- Holds a temperature probe against the outside wall of a vacuum oven's chamber. Each oven has one for its controller and one for its safety limiter, so 800 a year are needed.
- The wall is upright, of 3 mm stainless steel, and reaches 200 °C; the limiter trips at 230 °C.
- Room: a strip 18.5 mm wide between a heating tape and a stiffening rib. Soft insulation lies over it.
- The probe is 5 mm in diameter and 75 mm long, with its lead or capillary at the lower end. It is pushed up from below after the holder is on the wall, and 10 mm of it stays outside.
- The probe mustn't slip out in years of heating and cooling: a probe that hangs free reads too cold, and the oven overheats.

A short piece of tube does this job: 8 mm outside with a 1 mm wall, sawn to 70 mm. It is stainless steel 304, like the wall, so it can be tacked on directly and grows with it.

The 6 mm bore leaves 0.5 mm round the probe, which slides in easily from below. With 65 mm of the probe inside, 5 mm of tube stays free above its tip, so it never butts against anything.

The same play would let the probe drop out again. The lowest 6 mm of the tube are therefore pinched once the probe is in, until the bore closes to 5 mm. A 1 mm wall gives way to a hand tool, and no screw or clip is needed under the insulation.

At 8 mm wide, the tube takes less than half of the 18.5 mm strip. It can stand 2 mm from the heating tape, where a rise in temperature shows early.

The model, in CadQuery:

```python
"""Pocket."""

import cadquery as cq

POCKET_D, POCKET_BORE, POCKET_L, PINCH_L, PROBE_D = 8, 6, 70, 6, 5


def make_sleeve(outside, bore, length):
    return cq.Workplane("XY").circle(outside / 2).circle(bore / 2).extrude(length)


# Tacked to the chamber's wall beside a heater; its probe slides in, and its mouth is then pinched on it
pinched = (POCKET_D ** 2 - POCKET_BORE ** 2 + PROBE_D ** 2) ** 0.5
pocket = make_sleeve(pinched, PROBE_D, PINCH_L).union(
    make_sleeve(POCKET_D, POCKET_BORE, POCKET_L - PINCH_L).translate((0, 0, PINCH_L))
)

result = pocket
```
